Two tapered roller bearings sit back to back in a 47 mm bore in a robot's wrist. Their outer rings must be held 8 mm apart by a piece whose exact length sets the preload, and which is therefore fitted to each wrist. The rings' facing ends are flat from 37.7 to 45.8 mm across. A shaft assembly 30 mm across turns inside. Screws clamp the whole stack with up to 50 kN. The space is greased and closed, and 500 wrists are built a year.

A plain ring does this, and its two faces are what count. It is turned from C45 tube, parted off, and faced to the length that the bearings ask for, 8 mm nominal.

The outside is 46.9 mm: 0.05 mm a side lets it slide into the 47 mm bore by hand and still keeps it centred on the bearing rings. The bore is 41 mm, which stands 5.5 mm clear of the turning parts and leaves a wall of almost 3 mm.

With its edges broken by 0.2 mm, the ring meets the bearings between 41.4 and 45.8 mm, an area of about 300 mm². Under 50 kN that is some 165 MPa, well below the yield of C45, so the length and the preload stay as set. Aluminium would be compressed about three times as far by the same clamp.

The part in build123d (millimetres):

```python
"""Outer spacer."""

import math
from build123d import *

CUT = Mode.SUBTRACT


def polar(r, angle, at=(0, 0)):
    return (at[0] + r * math.cos(math.radians(angle)), at[1] + r * math.sin(math.radians(angle)))


def rectangle(a0, a1, b0, b1, r=0):
    return [(a0, b0, r), (a1, b0, r), (a1, b1, r), (a0, b1, r)]


def tube(inside, outside, start, end, edge=0):
    """The profile of a ring with broken edges."""
    a, b = inside / 2, outside / 2
    if not edge:
        return rectangle(a, b, start, end)
    return [(a + edge, start), (b - edge, start), (b, start + edge), (b, end - edge), (b - edge, end), (a + edge, end), (a, end - edge), (a, start + edge)]


def spot(way, level, at=(0, 0)):
    return Vector({"x": (level, at[0], at[1]), "y": (at[0], level, at[1]), "z": (at[0], at[1], level)}[way[-1]])


def toward(way):
    return spot(way, -1 if way[0] == "-" else 1)


def seated(way, level, at=(0, 0), turn=0):
    """The place of a unit whose z looks that way; its x points turn degrees round from the first coordinate."""
    return Plane(spot(way, level, at), x_dir=spot(way, 0, polar(1, turn)), z_dir=toward(way)).location


BEVEL_BEARING = (25, 47, 15)
BEVEL_BEARINGS = (41, 79)
CONE_GAP = BEVEL_BEARINGS[1] - BEVEL_BEARINGS[0] - 2 * BEVEL_BEARING[2]
OUTER_SPACER = tube(41, 46.9, 0, CONE_GAP, 0.2)


def outline(points, axis="z", level=0):
    """A face across that axis from corners, some of them rounded."""
    flat, ends = [spot(axis, level, p) for p in points], []
    for k, p in enumerate(points):
        here, r = flat[k], p[2] if len(p) > 2 else 0
        back, on = (flat[k - 1] - here).normalized(), (flat[(k + 1) % len(flat)] - here).normalized()
        half = math.radians(back.get_angle(on)) / 2
        reach = r / math.tan(half)
        ends.append((here + back * reach, here + (back + on).normalized() * (r / math.sin(half) - r), here + on * reach) if r else (here,))
    edges = []
    for k, end in enumerate(ends):
        if (end[0] - ends[k - 1][-1]).length > 1e-6:
            edges.append(Edge.make_line(ends[k - 1][-1], end[0]))
        if len(end) == 3:
            edges.append(Edge.make_three_point_arc(*end))
    return Face(Wire(edges))


def turned(profile, axis="z", at=(0, 0)):
    return Solid.revolve(outline(profile, "y"), 360, Axis.Z).moved(seated(axis, 0, at))


def hole_profile(h):
    r, top = h.d / 2, []
    if h.sunk:
        top = [(h.sunk[0] / 2, 0), (h.sunk[0] / 2, -h.sunk[1]), (r, -h.sunk[1])]
    elif h.cone:
        top = [(h.cone / 2, 0), (r, r - h.cone / 2)]
    bottom = [(r, -h.depth), (0, -h.depth)]
    if h.kind == "tap":  # the core hole goes two pitches deeper than the thread
        core, deep = r - h.pitch / 2, h.depth + 2 * h.pitch
        bottom = [(r, -h.depth), (core, -h.depth), (core, -deep), (0, -deep)]
    return [(0, 0), *(top or [(r, 0)]), *bottom]


def holes(*patterns):
    return [cutter.moved(seated(h.way, h.level, p)) for h in patterns for cutter in [turned(hole_profile(h))] for p in h.at]


def turned_piece(profile, *patterns):
    with BuildPart() as piece:
        with BuildSketch(Plane.XZ):
            add(outline(profile))
        revolve(axis=Axis.Z)
        if patterns:
            add(holes(*patterns), mode=CUT)
    return piece.part


result = turned_piece(OUTER_SPACER)
```
